A toy crab creeps because a motor shakes it at about 72 Hz while it stands on springy legs. A child pushes each leg onto the rim of a flat deck. Design the leg used in six of the eight places, 180,000 a year.

Take the rim, at the deck's middle plane, as origin, with x outward.
- The deck is 1.7 mm thick. Ridges 1.82 mm apart and 1.1 mm high guide the leg over the 12 mm inside the rim, on both faces.
- A notch 0.7 mm deep in the deck's underside starts 8.9 mm inside the rim, with its steep side outward.
- A housing over the deck leaves the leg 5 mm of height above the origin at 12 mm inside the rim, rising evenly to 10 mm at 6 mm inside.
- The floor is 31.5 mm below the origin. The foot may reach 48 mm out.
- The leg must stay on under a 5 N outward pull.
- It carries about 0.1 N standing. A thumb on the front of the toy can put 14 N on one foot.
- Edges must be safe for children.

A flat blade 1.7 mm thick fits between the ridges with 0.06 mm a side. I mould it flat in PP, parted on its middle plane, with the outline's edges rounded by 0.4 mm. The slot's edges stay square, but it is too narrow for a child's finger to enter.

The slot is 1.65 mm wide, slightly tight on the deck, and flares at its mouth. A 0.5 mm barb on the lower finger drops into the notch. Its 25° entry ramp makes pushing on easy, and the 55° holding ramp still lets go; I estimate up to 26 N, to be tested.

The thigh is 9.4 mm high at its inner end and 14.5 mm at the rim, and the shin tapers to a round foot of 4 mm radius, 37 mm out.

The thumb load sets the height of the upper finger. 14 N × 37 mm on a finger as slim as the lower one, 1.7 by 3.9 mm, would give about 120 MPa, and PP yields near 30. Normal standing gives under 1 MPa. So the upper finger is 9 mm high at the rim, sloping down to 3.9 mm at the tip, to clear the housing, and to the knee. That gives 518 N mm × 6 / (1.7 mm × (9 mm)²), about 23 MPa. The stiff finger also raises the pull-off force. Two slim fingers would share the barb's 0.5 mm and let go at about 13 N; here the lower one gives nearly all of it, at under 4% strain, which at most doubles the force.

The part in OpenSCAD (millimetres):

```openscad
// Leg, drawn lying flat: x runs outward from the rim, and y is up on the toy.

$fn = 96;
eps = 0.1;

BLADE = 1.7;
BLADE_EDGE = 0.4;
GRIP = 0.05;  // the slot is this much narrower than the deck is thick, against rattle; the barb does the holding
LEAD_IN = 0.3;
HOLD_RAMP = 55;  // the barb lets go over the steep ramp, well short of locking itself
ENTRY_RAMP = 25;
BARB_LAND = 0.3;
LEG_BARB = 0.5;  // height, and distance from the slot's end: by estimate, the leg pulls off with up to 26 N
LEG_CATCH = 8.9;
LEG_FINGER = 12;
LEG_HALF = 4.7;
LEG_KNEE = 21.5;
LEG_HOLLOW = 11.2;
LEG_PEAK = [0, 10];  // once rounded, it leaves the upper finger 9 mm high at the rim, for a thumb's 14 N on the foot
LEG_FOOT = [37, -27.5];
FOOT_R = 4;
FINGER_R = 3.4;
KNEE_R = 4;
HOLLOW_R = 1.5;
EJECTOR_D = 4;
EJECTOR_DEEP = 0.05;
THIGH_EJECTOR = [4, 1.2];

knee = [LEG_KNEE, LEG_HALF];
hollow = [LEG_HOLLOW, -LEG_HALF];
top = [-LEG_FINGER, LEG_HALF];
bottom = [-LEG_FINGER, -LEG_HALF];

function lean(height, angle) = height * tan(angle);
function dir(angle) = [cos(angle), sin(angle)];
function heading(v) = atan2(v[1], v[0]);

// Direction from the centre to where a line from the point touches the circle.
function tangent(point, centre, radius, side) =
    heading(point - centre) + side * acos(radius / norm(point - centre));

// A rounded corner between edges whose outward normals point along a and b,
// as [centre, radius, a, b]; the radius is negative for an inner corner.
function corner(point, radius, a, b) =
    [point - radius * (dir(a) + dir(b)) / (1 + cos(b - a)), radius, a, b];

// Outward normals of the sloping edges.
shin_front = tangent(knee, LEG_FOOT, FOOT_R, -1);
shin_back = tangent(hollow, LEG_FOOT, FOOT_R, 1);
thigh_top = heading(knee - LEG_PEAK) + 90;
finger_top = heading(LEG_PEAK - top) + 90;

// Counterclockwise from the foot.
arcs = [
    [LEG_FOOT, FOOT_R, shin_back - 360, shin_front],
    corner(knee, KNEE_R, shin_front, thigh_top),
    corner(LEG_PEAK, FINGER_R, thigh_top, finger_top),
    corner(top, FINGER_R, finger_top, 180),
    corner(bottom, FINGER_R, 180, 270),
    corner(hollow, -HOLLOW_R, 270, shin_back)
];

// Points of the outline, moved inward by inset.
function outline(inset) = [
    for (arc = arcs)
        let (steps = ceil(abs(arc[3] - arc[2]) * $fn / 360))
        for (i = [0:steps])
            arc[0] + (arc[1] - inset) * dir(arc[2] + (arc[3] - arc[2]) * i / steps)
];

// The outline as a plate, with the edges of its top and bottom face rounded.
module blade() {
    steps = 8;
    rim = [for (i = [0:steps]) let (a = 90 * i / steps)
        [BLADE_EDGE * (1 - sin(a)), BLADE / 2 - BLADE_EDGE * (1 - cos(a))]];
    levels = concat(
        [for (i = [0:steps]) [rim[i][0], -rim[i][1]]],
        [for (i = [steps:-1:0]) rim[i]]
    );
    n = len(outline(0));
    last = len(levels) - 1;

    polyhedron(
        points = [for (level = levels) for (p = outline(level[0])) [p[0], p[1], level[1]]],
        faces = concat(
            [[for (i = [0:n - 1]) i]],
            [[for (i = [n - 1:-1:0]) last * n + i]],
            [for (j = [0:last - 1]) for (i = [0:n - 1]) let (k = (i + 1) % n)
                [j * n + i, (j + 1) * n + i, (j + 1) * n + k, j * n + k]]
        ),
        convexity = 6
    );
}

// Corners of a barb, as [along its arm, off its arm]: holding ramp, land, entry ramp.
function barb(start, height) =
    let (crest = start + lean(height, 90 - HOLD_RAMP))
    [
        [start, 0],
        [crest, height],
        [crest + BARB_LAND, height],
        [crest + BARB_LAND + lean(height, 90 - ENTRY_RAMP), 0]
    ];

// The slot that takes the plate: open at -x with a lead-in, ending in a round relief at the origin; a barb stands on the lower finger.
module grip_slot(upper) {
    half = (BLADE - GRIP) / 2;
    flare = 2 * LEAD_IN;
    catch = barb(LEG_CATCH, LEG_BARB);

    polygon(concat(
        [
            [0, half],
            [flare - upper, half],
            [-upper - flare, half + flare],
            [-LEG_FINGER - flare - eps, half + flare],
            [-LEG_FINGER - flare, -half - flare],
            [flare - LEG_FINGER, -half]
        ],
        [for (i = [3:-1:0]) [-catch[i][0], catch[i][1] - half]],
        [[0, -half]]
    ));
    circle(half);
}

difference() {
    blade();

    linear_extrude(2 * BLADE, center = true, convexity = 4)
        grip_slot(LEG_FINGER);

    for (ejector = [THIGH_EJECTOR, LEG_FOOT])
        translate([ejector[0], ejector[1], -BLADE / 2])
            cylinder(d = EJECTOR_D, h = 2 * EJECTOR_DEEP, center = true);
}
```
